The right hip housing joins a walking aid's drive to its frame arm; 5,000 a year, in rain and sweat. Levels count outboard from the inboard side of its floor, past which the seal's collar stands 1 mm; places count from the hip axis, and angles from a tail line rising 45° backward. A 52 × 7 mm bearing sits from level 1 over a 49 mm lip seal; the ring gear's retainer stands on level 8, with M2 screws at 30, 150, 210 and 330° and 2 mm dowels at 90 and 270° on radius 30.8; the motor's foot, of radius 43.2, stands on level 15.5, with M2 screws at 35, 145, 215 and 325° and dowels at 80 and 280° on radius 41.1. Inboard, a 25 × 10 mm arm, sloping 29°, brings 20 N m through M4 screws at 70.5 back, 57.3 up and 46.0 back, 43.7 up, and a 35 mm lever swings 120° forward and 30° back from straight down, to be stopped 3° beyond. A cover on a foam gasket closes the outboard side, with 2.9 mm tapping screws at (17, 48), (52, 70.5) and (47.5, 13), back and up, and 2.2 mm ones at 105, 180 and 255° on radius 41.1. A heat shield closes the inboard side with M3 screws at (32, -12), (38, -3), (52, 21) and (60, 29.5), and the belt's mount takes two more through it at (30, 58) and (67, 80). The leads pass a grommet in a 13 mm hole at (35.4, 28.4), and a 10 × 6 mm stop button sits in the upper edge at (41, 72.3).

Bearing, gear and motor must share one axis, so one stiff piece holds all three. Die-cast A380 gives thin walls, bosses and ribs in one shot. The bearing and seal seats, the gear and motor pads get 0.4 mm of stock and are machined, since a casting cannot hold their fits.

Outer walls and floor are 1.5 mm with 2° of draft; the walls round the inboard bay, drafted on both faces, taper from about 1.8 mm at its floor to 1.3 mm at its open edge. The round end has a radius of 45.5 mm, which just clears the motor's foot. A tower about 2.6 mm thick grips the bearing, and ribs tie the motor's bosses to it.

On the inboard side a bay 10 mm deep fills the sector that the lever never enters. Its two edges are the lever's hard stops. A channel through the bay takes the arm with 0.15 mm a side at its floor. The screws are 28 mm apart, so 20 N m loads each with about 710 N, and the channel's walls help.

The model, in CadQuery:

```python
"""Right hip housing. The left one is drawn first, with x back, y up and z outboard from the floor's inboard side on the hip axis, and then mirrored: in the result y points down."""

import math
import cadquery as cq

HIP_HEIGHT = 381
ARM_X, ARM_HEIGHT, ARM_SLOPE = 144, 479, 29  # the slide behind the wearer's back that sets the frame's width, and the fall of the arms
FLEXION, EXTENSION, OVERRUN = 120, 30, 3
HIP_OUTLINE = [(0, 0, 45.5), (73, 47, 5.5), (72.6, 86, 6), (-48, 160, -120)]
TAIL_ANGLE = 45
SEAM_LEVEL, SEAM_FALL, SEAM_WAY = 18.5, 0.12, 65
HOUSING_RIM, HOUSING_WALL, HOUSING_DRAFT, HOUSING_ROUND = 25, 1.5, 2, 3
BAY_DEPTH, BAY_CLEAR, BAY_TIP = 10, 30, (73, 41.5)  # the cable bay beside the lever's slot, and the room left round the hub
COVER_SCREWS, COVER_BOSS_LEVEL = [(17, 48), (52, 70.5), (47.5, 13)], 8
RIM_SCREWS = (105, 180, 255)
RIM_BOSS_LEVEL = 14.5
RIM_SCREW_SEAT = 5
SHIELD_SCREWS = [(32, -12), (38, -3), (52, 21), (60, 29.5)]
MOUNT_SCREWS = [(30, 58), (67, 80)]
NOTCH_W = 4.5
NOTCH_WAY = -30
GROMMET_ALONG = 128.7
GROMMET_HOLE = 13
BUTTON_AT, BUTTON_W, BUTTON_H = (41, 72.3), 10, 6
BEARING_OD = 52
BEARING_W = 7
BEARING_Z = 1
BEARING_GRIP = 0.01
SEAL_OD = 49
SEAL_Z = -0.3
SEAL_THROAT = 45.6
SEAL_COLLAR = -1
SEAT_Z = BEARING_Z + BEARING_W
EAR_CIRCLE = 30.8
RING_SCREWS, RING_DOWELS = (30, 150, 210, 330), (90, 270)
BEARING_SEAT = BEARING_OD - BEARING_GRIP
DOWEL_HOLE = 2
CAP_FOOT_Z = 15.5
CAP_CIRCLE = 41.1
CAP_SCREWS = (35, 145, 215, 325)
CAP_DOWELS = (80, 280)
LEVER_W = 35
ARM_H = 25
ARM_WALL = 1.4
ARM_PLAY = 0.15
ARM_REACH = 120
ARM_SCREWS = (84, 112)
ARM_WEB = 1.1
ARM_CELL = 8.4
DUCT_H = (ARM_H - ARM_CELL) / 2 - ARM_WEB - ARM_WALL
DUCT_Z = ARM_WALL + (DUCT_H - ARM_H) / 2  # the arm is a tube of three cells, and the lower one carries the harness


def polar(radius, angle):
    return radius * math.cos(math.radians(angle)), radius * math.sin(math.radians(angle))


def tan(angle):
    return math.tan(math.radians(angle))


def sweeps(circles):
    """For each circle of a chain, the directions at which the outline meets it and leaves it."""
    ways = [math.atan2(b[1] - a[1], b[0] - a[0]) - math.acos((a[2] - b[2]) / math.dist(a[:2], b[:2])) for a, b in zip(circles, circles[1:] + circles[:1])]
    return [(start, start + (end - start) % math.tau - math.tau * (c[2] < 0)) for c, start, end in zip(circles, ways[-1:] + ways, ways)]


def chain_wire(circles, inset, level):
    """The outline of a chain of circles joined by their tangents."""
    arcs = [
        [cq.Vector(x + (r - inset) * math.cos(a), y + (r - inset) * math.sin(a), level) for a in (start, (start + end) / 2, end)]
        for (x, y, r), (start, end) in zip(circles, sweeps(circles))
    ]
    edges = []
    for arc, following in zip(arcs, arcs[1:] + arcs[:1]):
        edges += [cq.Edge.makeThreePointArc(*arc), cq.Edge.makeLine(arc[2], following[0])]
    return cq.Wire.assembleEdges(edges)


def polygon_wire(corners, level):
    return cq.Wire.makePolygon([cq.Vector(x, y, level) for x, y in corners], close=True)


def prism(outline, start, end, draft):
    """An outline, given as a function of inset and level, raised from one level to another; it narrows on the way by the draft."""
    wires = [outline(0, start), outline(abs(end - start) * tan(draft), end)]
    return cq.Workplane(obj=cq.Solid.makeLoft(wires, True))


def pegs(places, d, start, end, draft=0.0):
    """Round bosses or holes, d across at the start, that narrow by the draft toward their end."""
    height, way = abs(end - start), cq.Vector(0, 0, math.copysign(1, end - start))
    foot = cq.Vector(0, 0, start)
    if draft:
        peg = cq.Solid.makeCone(d / 2, d / 2 - height * tan(draft), height, foot, way)
    else:
        peg = cq.Solid.makeCylinder(d / 2, height, foot, way)
    return cq.Workplane("XY").pushPoints(places).eachpoint(lambda loc: peg.moved(loc), True)


def turned(profile):
    """A body of revolution about z from corners (radius, z)."""
    return cq.Workplane("XZ").polyline(profile).close().revolve(360, (0, 0, 0), (0, 1, 0))


def frame(at, level, angle, along=0.0, across=0.0):
    """A level workplane turned about a place, with its origin moved along its own axes."""
    (dx, dy), (nx, ny) = polar(along, angle), polar(across, angle + 90)
    return cq.Workplane(cq.Plane((at[0] + dx + nx, at[1] + dy + ny, level), (*polar(1, angle), 0), (0, 0, 1)))


def on_tail(radius, angles):
    """Places round the hip axis, with angles counted from the tail."""
    return [polar(radius, TAIL_ANGLE + a) for a in angles]


def on_arm(along, across=0.0):
    """A place in the hip's frame, measured down the arm from the width slide."""
    (dx, dy), (nx, ny) = polar(along, ARM_SLOPE), polar(across, ARM_SLOPE + 90)
    return ARM_X - dx + nx, ARM_HEIGHT - HIP_HEIGHT - dy + ny


GROMMET_AT = on_arm(GROMMET_ALONG, DUCT_Z)


def seam_plane():
    normal = cq.Vector(*polar(SEAM_FALL, SEAM_WAY), 1)
    return cq.Plane((0, 0, SEAM_LEVEL), cq.Vector(0, 1, 0).cross(normal), normal)


def bay_prism(inset, start, end, draft):
    """The wedge that the lever never enters; its two edges are the hard stops."""

    def outline(shift, level):
        ends = []
        for angle, way in ((-90 + EXTENSION + OVERRUN, 1), (-90 - FLEXION - OVERRUN, -1)):
            (x, y), (dx, dy) = polar(LEVER_W / 2 + inset + shift, angle + 90 * way), polar(80, angle)
            ends.append([(x, y), (x + dx, y + dy)])
        (low, low_far), (high, high_far) = ends
        return polygon_wire([low, low_far, (120, 0), (120, 120), (-60, 120), high_far, high], level)

    hub = pegs([(0, 0)], 2 * (BAY_CLEAR + inset), start, end, -draft)
    return prism(outline, start, end, draft).cut(hub)


def arm_strip(half, reach, start, end, draft):
    def outline(inset, level):
        side, near, far = half - inset, 55 + inset, reach - inset
        return polygon_wire([on_arm(near, side), on_arm(far, side), on_arm(far, -side), on_arm(near, -side)], level)

    return prism(outline, start, end, draft)


def hip_prism(inset=0.0, bottom=-BAY_DEPTH, top=HOUSING_RIM):
    return prism(lambda shift, level: chain_wire(HIP_OUTLINE, inset + shift, level), top, bottom, HOUSING_DRAFT)


def notch(start, end, draft):
    """In the rear edge of the shield and of the cable bay, which drains there."""
    outline = cq.Sketch().rect(10, NOTCH_W).vertices().fillet(0.8)
    return frame(SHIELD_SCREWS[-1], start, NOTCH_WAY, 8.9).placeSketch(outline).extrude(end - start, taper=draft)


def left_housing_casting():
    """The housing as it leaves the die, with stock in its seats and on its pads."""
    stock, floor, channel = 0.4, HOUSING_WALL, ARM_H / 2 + ARM_PLAY

    # the cable bay, less the walls of the arm's channel and the screw posts
    narrowing = 2 * BAY_DEPTH * tan(1.5)
    tie = (  # the last post is tied to the channel's wall
        frame(SHIELD_SCREWS[-1], 0, ARM_SLOPE, 0, 2.5)
        .rect(4.4, 5)
        .workplane(offset=-BAY_DEPTH)
        .rect(4.4 - narrowing, 5 - narrowing)
        .loft(ruled=True)
    )
    pocket = (
        bay_prism(HOUSING_WALL + 0.1, -BAY_DEPTH, 0, 1.5)
        .intersect(prism(lambda inset, level: chain_wire(HIP_OUTLINE, HOUSING_WALL + 1 + inset, level), -BAY_DEPTH, 0, 1))
        .cut(arm_strip(channel + 2.2, ARM_REACH - 2, 0, -BAY_DEPTH, 1.5))
        .cut(pegs(SHIELD_SCREWS + MOUNT_SCREWS + [BAY_TIP], 6.6, 0, -BAY_DEPTH, 1.5))
        .cut(tie)
    )
    bay = hip_prism().intersect(bay_prism(0, HOUSING_WALL + 1.5, -BAY_DEPTH, 1.5))
    room = hip_prism(HOUSING_WALL, floor).faces("<Z").edges().fillet(HOUSING_ROUND - 1)

    housing = (
        hip_prism(0, 0)
        .faces("<Z")
        .edges()
        .fillet(HOUSING_ROUND)
        .union(bay)
        .cut(room)
        .cut(cq.Workplane(seam_plane()).rect(400, 400).extrude(30))
        .cut(pocket)
        .cut(arm_strip(channel + BAY_DEPTH * tan(1), ARM_REACH + 2, -BAY_DEPTH, 0, 1))
        .cut(frame(BUTTON_AT, -BAY_DEPTH, ARM_SLOPE + 3).rect(BUTTON_W + 0.4, 7).extrude(BUTTON_H, taper=1.5))
        .cut(notch(-BAY_DEPTH, 3 - BAY_DEPTH, 2))
    )

    # Bearing tower and seal collar, bosses of the ring gear and the motor, ribs between them
    housing = (
        housing.union(pegs([(0, 0)], BEARING_OD + 5.6, floor, SEAT_Z + stock, 2))
        .union(pegs([(0, 0)], SEAL_OD + 4, 0, SEAL_COLLAR, 3))
        .union(pegs(on_tail(EAR_CIRCLE, RING_SCREWS + RING_DOWELS), 5.8, floor, SEAT_Z + stock, 2))
        .union(pegs(on_tail(CAP_CIRCLE, CAP_SCREWS + CAP_DOWELS), 5.6, floor, CAP_FOOT_Z + stock, 1.5))
    )
    for angle in CAP_SCREWS + CAP_DOWELS:
        housing = housing.union(frame((0, 0), floor, TAIL_ANGLE + angle, 33.5).rect(13, 1.8).extrude(SEAT_Z - 1.5 - floor, taper=2))
    for angle, top in [(a, CAP_FOOT_Z) for a in CAP_DOWELS + CAP_SCREWS[1:3]] + [(a, RIM_BOSS_LEVEL) for a in RIM_SCREWS]:
        housing = housing.union(frame((0, 0), floor + 1, TAIL_ANGLE + angle, CAP_CIRCLE + 1.5).rect(3, 4.4).extrude(top - 1.5 - floor, taper=1.5))
    return (
        housing.union(pegs(on_tail(CAP_CIRCLE, RIM_SCREWS), 5.6, floor, RIM_BOSS_LEVEL, 1.5))
        .union(pegs(on_tail(CAP_CIRCLE - 0.6, RIM_SCREWS), 7.4, floor, RIM_SCREW_SEAT + 1.5, 2))
        .cut(pegs(on_tail(CAP_CIRCLE, RIM_SCREWS), 4.85, 0, RIM_SCREW_SEAT, 2))
        .union(pegs([on_arm(along) for along in ARM_SCREWS], 8.5, floor, 7, 2))
        .union(pegs(COVER_SCREWS, 9.2, floor, COVER_BOSS_LEVEL + 1, 2))
        .cut(pegs(COVER_SCREWS, 6.3, COVER_BOSS_LEVEL + 1, COVER_BOSS_LEVEL, 6))
        .cut(pegs(COVER_SCREWS, 6.3, 0, COVER_BOSS_LEVEL - 2, 2))
        .cut(pegs(COVER_SCREWS, 3.4, COVER_BOSS_LEVEL - 2, COVER_BOSS_LEVEL, 2))
        .cut(pegs([GROMMET_AT], GROMMET_HOLE + 0.1, floor, 0, 2))
        .cut(pegs([(0, 0)], BEARING_OD - 2 * stock, SEAT_Z + stock, BEARING_Z + stock, 1.5))
        .cut(pegs([(0, 0)], SEAL_OD - 2 * stock, BEARING_Z + stock, SEAL_Z + stock, 3))
        .cut(pegs([(0, 0)], SEAL_THROAT - 2 * stock, SEAL_Z + stock, SEAL_COLLAR, 3))
    )


def bores(places, d, start, end):
    """Drilled holes with the drill's point beyond their end."""
    way = math.copysign(1, end - start)
    drill = turned([(0, start), (d / 2, start), (d / 2, end), (0, end + way * 0.18 * d)]).val()
    return cq.Workplane("XY").pushPoints(places).eachpoint(lambda loc: drill.moved(loc), True)


def make_left_hip_housing():
    housing = (
        left_housing_casting()
        .cut(pegs([(0, 0)], 2 * EAR_CIRCLE + 6.4, SEAT_Z, SEAT_Z + 1))
        .cut(pegs(on_tail(CAP_CIRCLE, CAP_SCREWS + CAP_DOWELS), 5, CAP_FOOT_Z, CAP_FOOT_Z + 1))
        .cut(turned([(0, -2), (SEAL_THROAT / 2, -2), (SEAL_THROAT / 2, SEAL_Z), (SEAL_OD / 2, SEAL_Z), (SEAL_OD / 2, BEARING_Z), (0, BEARING_Z)]))
        .cut(turned([(0, BEARING_Z), (BEARING_SEAT / 2, BEARING_Z), (BEARING_SEAT / 2, SEAT_Z - 0.4), (BEARING_SEAT / 2 + 0.4, SEAT_Z), (0, SEAT_Z)]))
    )
    for circle, level, screws, dowels in ((EAR_CIRCLE, SEAT_Z, RING_SCREWS, RING_DOWELS), (CAP_CIRCLE, CAP_FOOT_Z, CAP_SCREWS, CAP_DOWELS)):
        housing = housing.cut(bores(on_tail(circle, screws), 2, level, level - 6.2)).cut(bores(on_tail(circle, dowels), DOWEL_HOLE, level, level - 6.2))
    return (
        housing.cut(bores(SHIELD_SCREWS + MOUNT_SCREWS, 3, -BAY_DEPTH, -1))
        .cut(pegs([on_arm(along) for along in ARM_SCREWS], 4, 0, 7))
        .cut(pegs(on_tail(CAP_CIRCLE, RIM_SCREWS), 2.5, RIM_SCREW_SEAT, RIM_BOSS_LEVEL))
    )


piece = make_left_hip_housing()

result = piece.mirror("XZ")
```
